Three bushings take 1000 A each, at 50 Hz, down through the roof of a switchgear cell. They need a common support in the disconnector's frame.

- Datum: the bushings' seat plane, at the middle bushing. The other two are 200 mm to either side.
- Each bushing has a 75 mm body that passes through, a 120 mm flange on top, and two M8 threads 49 mm either side of its axis, along the row. They are bolted from below.
- The frame's walls are 4 mm steel, 550 mm apart over their outer faces. Their upper edges are 9 mm below the seat plane.
- Moving shafts leave room for 80 mm either side of the row.
- The support must not heat up from the current of a single phase.
- At a 51 kA peak a bushing pushes about 2.4 kN along the row.
- 400 needed yearly, for dry rooms.

Steel that closes round a single conductor acts as a core, and heats. Two slits, 4 mm wide, therefore run from hole to hole. The only closed path left surrounds all three phases, whose currents add up to nothing. The slits lie 24 mm off the row's middle, because on it they would cut through the bolt holes.

The bridge is a channel of 4 mm mild steel, laser cut and folded, 120 mm wide like the flanges. Beside a 77 mm hole only 43 mm of plate is left. Lips 22 mm deep make that section about 60 times as stiff: 13 600 mm⁴ instead of 43 x 4³ / 12 = 229. How far the bushings tilt at the fault peak is still to be tested.

At each end the lips are notched. They rest on the walls' upper edges, which sets the height, and reach down inside with 0.3 mm of play for the weld. Zinc plating follows.

CAD program (build123d, mm):

```python
"""Bushing bridge. Welded onto both walls of the disconnector's frame.

Origin: on the middle bushing's axis, 50 below the seat plane. x runs along the row, y up toward the bushings' flanges.
"""

from math import atan2, cos, degrees, radians, sin
from build123d import *

def polar(radius, angle, centre=(0, 0)):
    return centre[0] + radius * cos(radians(angle)), centre[1] + radius * sin(radians(angle))


def heading(a, b):
    return degrees(atan2(b[1] - a[1], b[0] - a[0]))


def grid(us, vs):
    return [(u, v) for u in us for v in vs]


def both(*values):
    return [side * v for v in values for side in SIDES]


PITCH = 200
POLES = (-PITCH, 0, PITCH)
SIDES = (-1, 1)
T = 2  # the helpers' default thickness; this part is FRAME_T thick
CLEAR = {4: 4.5, 5: 5.5, 6: 6.6, 8: 9, 10: 11, 12: 13}
WELD_PLAY = 0.3
POST_D = 75
FRAME_T = 4
FRAME_H = 50
BUS_WALL = 275
BUSHING_FLANGE_D = 120
BUSHING_BOLT_X = 49
SLITS, SLIT_W = [(-PITCH / 2, 24), (PITCH / 2, -24)], 4  # from hole to hole, so that no steel closes round one phase
CUT = Mode.SUBTRACT


def at_x(x):
    """Sketch plane for (y, z)."""
    return Plane.YZ.offset(x)


def at_y(y):
    """Sketch plane for (x, z)."""
    return Plane.XZ.offset(-y)


def at_z(z):
    """Sketch plane for (x, y)."""
    return Plane.XY.offset(z)


def onward(plane):
    """Features run from their plane along the positive axis."""
    return Vector(*map(abs, plane.z_dir))


def outline(plane, corners):
    """A closed outline through corners (u, v), or (u, v, radius) where they are rounded; a negative radius is a chamfer."""
    with BuildSketch(plane) as sketch:
        Polygon(*[c[:2] for c in corners], align=None)
        for corner in corners:
            if len(corner) == 3:
                (fillet if corner[2] > 0 else chamfer)(sketch.vertices().sort_by_distance((*corner[:2], 0))[0], abs(corner[2]))
    return sketch.sketch


def folded(path, t=T, radius=None):
    """Corners of the section of a folded strip, whose metal lies to the left of the path."""
    radius = radius or t
    ways = [heading(a, b) for a, b in zip(path, path[1:])]
    face, back = [path[0]], [polar(t, ways[0] + 90, path[0])]
    for corner, before, after in zip(path[1:], ways, ways[1:]):
        turn = (after - before + 180) % 360 - 180
        face.append((*corner, radius + t * (turn > 0)))
        back.append((*polar(t / cos(radians(turn / 2)), before + turn / 2 + 90, corner), radius + t * (turn < 0)))
    return [*face, path[-1], polar(t, ways[-1] + 90, path[-1]), *reversed(back)]


def prism(plane, corners, length, mode=Mode.ADD):
    extrude(outline(plane, corners), length, dir=onward(plane), mode=mode)


def prism_across(corners, half, mode=Mode.ADD):
    """A section in (y, z) from x = -half to half."""
    prism(at_x(-half), corners, 2 * half, mode)


def rounds(plane, spots, d, length, mode=Mode.ADD):
    with BuildSketch(plane) as sketch:
        with Locations(*spots):
            Circle(d / 2)
    extrude(sketch.sketch, length, dir=onward(plane), mode=mode)


def holes(plane, spots, d, depth=T):
    rounds(plane, spots, d, depth, CUT)


def pads(plane, spots, wide, high, length, corner=0, mode=Mode.ADD):
    with BuildSketch(plane) as sketch:
        with Locations(*spots):
            RectangleRounded(wide, high, corner) if corner else Rectangle(wide, high)
    extrude(sketch.sketch, length, dir=onward(plane), mode=mode)


def windows(plane, spots, wide, high, depth=T, corner=0):
    pads(plane, spots, wide, high, depth, corner, CUT)


def block(xs, ys, zs, mode=Mode.ADD):
    pads(at_z(min(zs)), [(sum(xs) / 2, sum(ys) / 2)], abs(xs[1] - xs[0]), abs(ys[1] - ys[0]), abs(zs[1] - zs[0]), mode=mode)


half, top = BUSHING_FLANGE_D / 2, FRAME_H - FRAME_T
with BuildPart() as bridge:
    prism_across(folded([(FRAME_H - 22, -half), (FRAME_H, -half), (FRAME_H, half), (FRAME_H - 22, half)], FRAME_T), BUS_WALL)
    for side in SIDES:
        block((side * (BUS_WALL - FRAME_T - WELD_PLAY), side * BUS_WALL), (0, FRAME_H - 9), both(half), CUT)
    holes(at_y(top), grid(POLES, [0]), POST_D + 2, FRAME_T)
    windows(at_y(top), SLITS, PITCH, SLIT_W, FRAME_T)
    holes(at_y(top), [(x + u, 0) for x in POLES for u in both(BUSHING_BOLT_X)], CLEAR[8], FRAME_T)

result = bridge.part
```
